- Sets the drip rate of an air-line lubricator: four turns from shut to full, with about 0.02 mm more gap per turn. The setting must stay, and the needle must not come out under pressure.
- Datum: the upper edge of the seat's 2.00 mm bore, heights up.
- Seat: bore 4.5 long below the datum; above it a counterbore 4 across, up to the seat's top at 1.0.
- Dome: smooth bore 6.1 across from 1.8 to 7.5, then M5x0.8 to 12.5. The needle is put in from below.
- Seal in the smooth bore: O-ring 4.5 x 1.
- Plastic knob, pressed on from above afterwards: hole 3.72 across, from 13.1 to 16.0 when shut.
- Pressure up to 1.0 MPa pushes it up with 6.1² × π/4 = 29 N; proof 1.5 MPa.
- Mineral oil, 5 to 50 °C; 100,000 a year.

Hundredths of a millimetre set the drip rate, so the needle is turned from brass in one piece, 20.2 mm long.

- **Taper:** 1.98 mm down to 1.76 over 3.9 mm. One turn lifts it 0.8 mm, which adds 0.8 × 0.11 / 3.9 = 0.023 mm of gap.
- **Shut-off:** a 45° cone behind the taper closes on the bore's edge, so the slender part is never wedged.
- **Collar:** 5.9 mm in the 6.1 bore. It meets the thread's lower end after 3.2 mm, four turns, and can't pass it.
- **O-ring groove:** 4.5 mm across and 1.3 wide, in the collar. It leaves 0.8 mm for the 1 mm cord, and the ring's friction also keeps the setting.
- **Relief:** 3.9 mm across between collar and thread, so that the thread runs out before the collar.
- **Upper end:** knurled, 3.8 mm. It passes through the M5 hole, 4.1 at its narrowest, and presses into the knob with 0.08 mm of interference. A 30° lead-in starts it straight.

The model, in FreeCAD:

```python
"""Needle. Heights are counted up from its tip, which is 4.2 below the upper edge of the seat's bore when shut."""

import FreeCAD as App
import Part
from FreeCAD import Vector
from math import radians, tan

METER_D = 2
NEEDLE_THREAD = 5
NEEDLE_GROOVE = 6.2
NEEDLE_L = 20.2
TAPER = 1.5
TAPER_L = 4.2
NEEDLE_COLLAR = 8.5
NEEDLE_HEAD = 17
KNURL_D = 3.8


def slope(degrees):
    return tan(radians(degrees))


def spin(*points):
    """Revolves an outline of (radius, height) about the Z axis."""
    outline = Part.makePolygon([Vector(r, 0, z) for r, z in points + points[:1]])
    return Part.Face(outline).revolve(Vector(0, 0, 0), Vector(0, 0, 1), 360)


root, collar = METER_D / 2 - 0.01, 2.95
tip = root - TAPER_L * slope(TAPER)
lead = 0.4  # leads the knurl into the knob
needle = spin(
    (0, 0), (tip - 0.3, 0), (tip, 0.3), (root, TAPER_L), (root + 0.5, TAPER_L + 0.5), (root + 0.5, NEEDLE_GROOVE - 0.8), (collar, NEEDLE_GROOVE - 0.8), (collar, NEEDLE_GROOVE),
    (2.25, NEEDLE_GROOVE), (2.25, NEEDLE_GROOVE + 1.3), (collar, NEEDLE_GROOVE + 1.3), (collar, NEEDLE_COLLAR), (1.95, NEEDLE_COLLAR), (1.95, NEEDLE_COLLAR + 1.2),
    (NEEDLE_THREAD / 2, NEEDLE_COLLAR + 1.2), (NEEDLE_THREAD / 2, NEEDLE_HEAD - 0.6), (KNURL_D / 2, NEEDLE_HEAD), (KNURL_D / 2, NEEDLE_L - lead),
    (KNURL_D / 2 - lead * slope(30), NEEDLE_L), (0, NEEDLE_L))

result = needle
Part.show(result)
```
